- Holds one magnet inside a robot's removable side cover and locates the cover on the frame. Each cover has four.
- Datum: the frame's edge face. A steel screw head, 8.5 mm across and 5 mm high, stands on it.
- The cover's inner face is 15 mm from the datum and parallel to it.
- The magnet is a disc, 10 mm across and 3 mm thick. With the cover on, it must lie flat on the screw head.
- The cover weighs about 1 kg and must not slide down. It is pulled straight off by hand and put back without looking.
- A knee may press 100 N on one corner.
- Dry, indoors. 160 a year.

The magnet pulls well but resists sliding poorly, so the cup carries the cover's weight by reaching over the screw head. That makes it a small stepped cup, printed in PA12, a piece that fits anywhere in the powder between larger ones.

Its 10.4 mm bore is 6 mm deep: 3 mm for the magnet and 3 mm that slip over the head. The head has 0.95 mm of play all round, which absorbs errors between four cups on one cover. The mouth opens to 11.1 mm to find the head blind, and stops 2 mm short of the frame, so the magnet touches first.

Powder printing holds about 0.3 mm either way, so a bore drawn at 10.1 mm might come out at 9.8 mm and refuse the magnet. At 10.4 mm even the tightest comes out at 10.1 mm. Glue holds the magnet in the bore, or it would stay on the screw when the cover is pulled off.

Behind the magnet the cup is solid, so the knee's push goes straight through magnet and screw to the frame. The body is 16 mm across. A 28 mm flange, 2 mm thick, gives 616 mm² for glue on the cover, and a short cone leads into it.

The part in OpenSCAD (millimetres):

```openscad
// Magnet cup.

$fn = 96;

SKIN_T = 3;
HALF_WIDTH = 250;
BULK_Y = 232;

top = HALF_WIDTH - SKIN_T - BULK_Y;

// Revolves an outline of (diameter, z) about z.
module turned(points) {
    rotate_extrude()
        polygon([for (p = points) [p[0] / 2, p[1]]]);
}

turned([
    [11.1, 2], [16, 2], [16, top - 3], [28, top - 2], [28, top],
    [0, top], [0, 8], [10.4, 8], [10.4, 2.5]
]);
```
